Please design the piece that keeps a prosthetic hand's turning wrist on the forearm while letting it turn by hand through ±90°.

Measure from the forearm's flat end face, 58 mm across. The face has four M3 threads on a 49 mm circle, at 45° to the main axes. The turning part has a flange 40.6 mm across that sits in a recess of the face, with 0.2 mm free beneath it, and stands 3.2 mm above the face, then a neck 35 mm across. A sliding lock plate on the neck passes 6.3 mm above the face and must not catch on anything.

Worst load: 20 N across a fingertip 198 mm from the face, so 4 N·m tries to tip the flange out. A 1.5 kg bag also pulls straight on it. The joint is open to dust and sweat, and is taken apart for service with hand tools. Volume is 20 a year.

A plain ring with an inward lip does the job. Its 41 mm bore is 3.4 mm deep, which leaves 0.2 mm over the flange; with the 0.2 mm beneath it, the end play is 0.4 mm. Above it the bore narrows to 35.6 mm, 0.3 mm a side round the neck, so the lip, after its lead-in, bears on 2.2 mm of the flange all round.

The tipping load, 4 N·m over about 38 mm, lifts one side with some 105 N. The lip is 2.6 mm thick, and spread over 30 mm of arc it sees only a few MPa. PA12 is enough, and powder printing needs no tool for 20 rings a year.

The outside matches the forearm's 58 mm. The top is at 6 mm, 0.3 mm under the lock plate. When the wrist tips as far as its end play allows, the plate sinks by 0.28 mm at the ring's rim. The 0.02 mm left is far less than printed parts vary by, so the plate can catch there: as drawn, the ring misses this need. Its top must come down to 5.7 mm and the seats of its screws to 4 mm, which leaves 0.32 mm under the tipped plate. The lip is then 2.3 mm thick and its stress some 28% higher, which PA12 still bears easily. Four M3 button heads sit in counterbores 1.7 mm deep, so that they stay below the top; 4.3 mm of nylon remains under them. The outer edge has a 0.4 mm chamfer.

CAD program (CadQuery, mm):

```python
"""Wrist ring."""

import cadquery as cq

GAP = 0.3  # a side, between printed faces that move
LEAD_IN = 0.3
M3_CLEAR = 3.4
M3_HEAD = 6.2
WRIST_D = 58
RING, RING_LIP, RING_SEAT, RING_SCREWS_R = (0, 6), 3.4, 4.3, 24.5
FLANGE_D = 40.6
NECK_D = 35

outer_r = WRIST_D / 2
flange_r = (FLANGE_D + 0.4) / 2
neck_r = NECK_D / 2 + GAP

ring = (
    cq.Workplane("XY")
    .polyline(
        [
            (flange_r + LEAD_IN, RING[0]),
            (outer_r, RING[0]),
            (outer_r, RING[1] - 0.4),
            (outer_r - 0.4, RING[1]),
            (neck_r, RING[1]),
            (neck_r, RING_LIP + LEAD_IN),
            (neck_r + LEAD_IN, RING_LIP),
            (flange_r, RING_LIP),
            (flange_r, RING[0] + LEAD_IN),
        ]
    )
    .close()
    .revolve(360, (0, 0, 0), (0, 1, 0))
    .copyWorkplane(cq.Workplane("ZX", origin=(0, RING[1], 0)))
    .polarArray(RING_SCREWS_R, 45, 360, 4)
    .cboreHole(M3_CLEAR, M3_HEAD, RING[1] - RING_SEAT)
)

result = ring
```
